- Closes the turning seam of a robot's wrist joint against dust and water jets (IP65), and is visible from outside.
- It sits on a Ø70 neck, against a shoulder at z = 0, and turns with that link.
- Facing it is a smooth PTFE ring of Ø70.3 to Ø75.8 whose face is at z = 3.2. This ring stays with the other link.
- The skin beyond the PTFE ring is Ø76. The seal may stand up to 0.5 mm proud of it.
- Turning speed up to 230°/s, both ways; drag must stay small.
- The neck can be reached only from its free end, before the joint is closed.
- 0 to 50 °C, with some oil about.
- 4,500 a year.

A seal squeezed solid between the two links would drag and would pass every axial error on as force. I use a V-ring: a body that grips the neck, and a thin lip that only leans on the PTFE. NBR stands the oil and moulds well in one simple ring.

The bore is Ø69.2, so it stretches by about 1% on the Ø70 neck and turns with it without glue. The outside is moulded at Ø75.8 and comes to about Ø76.5 when fitted, some 0.3 mm proud of the skin.

The base is 1.2 mm thick. Above it the lip, a little over 1 mm thick, rises to z = 3.7. That is 0.5 mm past the PTFE's face, and this bend is what presses it on. The groove under the lip opens from 0.5 mm at the root to 1.6 mm at the rim, so the lip has somewhere to go and never becomes a solid block.

CAD program (CadQuery, mm):

```python
"""Small seam ring."""

import cadquery as cq

SLIDE_RING, SEAM_STRETCH = 0.8, 0.012
LIP, LIP_ROOT, LIP_ROOM, LIP_PRESS = 0.9, 1, 2, 0.5  # the seam ring's lip


class Small:
    """J4 to J6: strain wave gear of size 14."""

    r, seam = 38, 4
    gear_r = 35


def seam_ring_radii(s):
    stretch = round(s.gear_r * SEAM_STRETCH, 1)
    return s.gear_r - stretch, s.r + 0.3 - stretch


def seam_groove(s):
    """The room under the lip, into which it bends."""
    (bore, r), height = seam_ring_radii(s), s.seam - SLIDE_RING
    floor = height - LIP_ROOM
    return [(r, floor), (bore + LIP_ROOT, floor), (bore + LIP_ROOT, floor + 0.5), (r, height + LIP_PRESS - LIP)]


def seam_ring(s):
    """A V-ring, as moulded."""
    (bore, r), groove = seam_ring_radii(s), seam_groove(s)
    tip = groove[-1][1] + LIP
    return (
        cq.Workplane("XZ")
        .polyline([(bore, 0), (r, 0), *groove, (r, tip), (r - LIP, tip), (bore, groove[2][1] + LIP - 0.2)])
        .close()
        .revolve(360, (0, 0, 0), (0, 1, 0))
    )


result = seam_ring(Small)
```
